Upper and lower links meet at a knee that straightens to shut a breaker's contacts. Two equal lower links run from the knee to the pin of the middle contact arm, one on each side of the arm.

- The upper links measure 28 mm between centres. From their fixed end to the arm's pin it is 48.1 mm with the contacts shut. The knee must then stand 1 to 2 mm off the straight line.
- The arm's pin is 4 mm in diameter, and the link turns on it. The knee pin is 5.03 mm and must be held fast by the links.
- Across the pole, the arm's side is 4 mm from the middle and the carrier's wall at least 6.4 mm. The link runs between them.
- In a short circuit an arm thrown open twists the crossbar with about 30 N m (estimated). The arm's pin is 43.6 mm from the crossbar's axis, so the pair takes 690 N.
- 4,000 links a year.

The knee's position fixes the length. With 20.2 between centres, both links add up to 48.2, just 0.1 more than the distance they span, and the knee stands about 1.7 off the line.

The link is a flat strip with round ends, 9 wide and 2 thick. That thickness leaves at least 0.4 in all between the arm and the carrier's wall. The bore for the arm's pin is 4.1, so that it turns. The other is 5, a press fit on the 5.03 knee pin, which makes the two links one frame.

Each link carries 345 N, and the smaller pin presses on it with 345 / (4 x 2) = 43 MPa. The bore turns under load at every switching, so I use C45 and harden it against wear. For 4,000 simple outlines a year, laser cutting needs no die. The holes are drilled before hardening, the one for the knee pin to 4.9. After hardening the links are ground, this hole is honed to 5 H7, and the links are blackened. A drill alone can cut wide by more than the 0.03 that holds the pin, and hardening would shift a bore finished before it.

CAD program (FreeCAD, mm):

```python
"""Lower link."""

import FreeCAD as App
import Part
from FreeCAD import Vector

RUN = 0.1
KNEE_D = 5
PIN_D = 4
LOWER_LINK = 20.2
LINK_T, LINK_W = 2, 9


def obround(length, width, thickness):
    r, y = width / 2, -thickness / 2
    outline = Part.Wire([
        Part.LineSegment(Vector(0, y, -r), Vector(length, y, -r)).toShape(),
        Part.Arc(Vector(length, y, -r), Vector(length + r, y, 0), Vector(length, y, r)).toShape(),
        Part.LineSegment(Vector(length, y, r), Vector(0, y, r)).toShape(),
        Part.Arc(Vector(0, y, r), Vector(-r, y, 0), Vector(0, y, -r)).toShape(),
    ])
    return Part.Face(outline).extrude(Vector(0, thickness, 0))


def hole(x, d):
    return Part.makeCylinder(d / 2, LINK_T, Vector(x, -LINK_T / 2, 0), Vector(0, 1, 0))


LOWER_LINK_BORES = (PIN_D + RUN, KNEE_D)
length = LOWER_LINK
bores = LOWER_LINK_BORES

strip = obround(length, LINK_W, LINK_T)
strip = strip.cut(hole(0, bores[0]))
strip = strip.cut(hole(length, bores[1]))

result = strip
Part.show(result)
```
